A vacuum pump's casing needs a bottom flange that joins its 304 steel barrel, 196 mm outside and 190 mm inside, to an aluminium body of 236 mm diameter, seals there, and can be freed again for bearing changes. From the body's top face as zero, the body has a 195.88 mm spigot 4 mm high with a 3 mm O-ring of 196 mm bore round it, and eight M8 threads on a 216 mm circle, the first 22.5° from the pump's outlet; the barrel's lower end stands at 12 mm, and the finished casing is lowered over a 189.4 mm stack of rings. The joint holds high vacuum through 100 °C bakes, is pressed shut by 0.1 MPa × π/4 × 196² = 3 kN of atmosphere, and bears a weight of at most 25 kg × 9.81 = 245 N when the pump hangs vented; 400 are made a year.

I turn this ring from 304, so that it welds to the barrel without a change of metal. The barrel stands in a seat 2 mm deep, which makes the flange 14 mm thick. The TIG seam runs inside, since an outside weld would leave the joint's crevice open to the vacuum.

Welding distorts, so the bore, spigot recess and sealing faces get 0.7 mm of stock and are finished afterwards. The O-ring's recess is then 2.3 mm deep, a squeeze of 0.7 / 3 = 23%, and the flange meets the body metal to metal. The spigot recess is 4.5 mm deep, so the 4 mm spigot cannot hold the faces apart.

Eight 9 mm holes take the screws. They start 1.5 mm outside the O-ring's recess and so stay on the air side. Two M6 jacking threads between them push on the plain body face to free the casing. A 1 mm chamfer leads the 190 mm bore over the stack, which has only 0.3 mm a side.

CAD program (FreeCAD, mm):

```python
"""Casing foot."""

import math

import FreeCAD as App
import Part
from FreeCAD import Vector

M6_D, M8_CLEAR = 6, 9
WIDE_FIT = 0.12
SEAL_W = 4
SEAL_H = 2.3
BODY_D = 236
SPIGOT_H = 4
STACK_BORE = 190
SPIGOT_D = 196
CASING_D = 196
CASING_PCD = 216
CASING_FOOT_T = 14
WELD_SEAT = 2


def circle(pcd, count, start=0):
    """Places on a bolt circle."""
    angles = [math.radians(start + i * 360 / count) for i in range(count)]
    return [Vector(pcd / 2 * math.cos(a), pcd / 2 * math.sin(a), 0) for a in angles]


CASING_HOLES = circle(CASING_PCD, 8, 22.5)
JACK_HOLES = circle(CASING_PCD, 2)


def section(*corners):
    """Half section through corners (diameter, z); a third number is a chamfer."""
    points = [Vector(d / 2, 0, z) for d, z, *_ in corners]
    profile = []
    for i, (point, corner) in enumerate(zip(points, corners)):
        if len(corner) == 3:
            for neighbour in (points[i - 1], points[(i + 1) % len(points)]):
                profile.append(point + (neighbour - point).normalize() * corner[2])
        else:
            profile.append(point)
    return Part.Face(Part.makePolygon(profile + profile[:1]))


def through(shape, places, d):
    below = Vector(0, 0, -CASING_FOOT_T)
    return shape.cut([Part.makeCylinder(d / 2, 3 * CASING_FOOT_T, place + below) for place in places])


stock = 0

seal, spigot, bore = (d - 2 * stock for d in (SPIGOT_D + 2 * SEAL_W, SPIGOT_D, STACK_BORE))
top, seat, step = CASING_FOOT_T, CASING_FOOT_T - WELD_SEAT, SPIGOT_H + 0.5 - stock
profile = section((seal, -stock), (BODY_D, -stock, 0.5 + stock), (BODY_D, top, 1), (CASING_D + WIDE_FIT, top), (CASING_D + WIDE_FIT, seat),
                  (bore, seat), (bore, step, 1 + 2 * stock), (spigot, step), (spigot, SEAL_H - stock), (seal, SEAL_H - stock))
foot = profile.revolve(Vector(0, 0, 0), Vector(0, 0, 1), 360)
foot = through(foot, CASING_HOLES, M8_CLEAR)
foot = through(foot, JACK_HOLES, M6_D)

result = foot
Part.show(result)
```
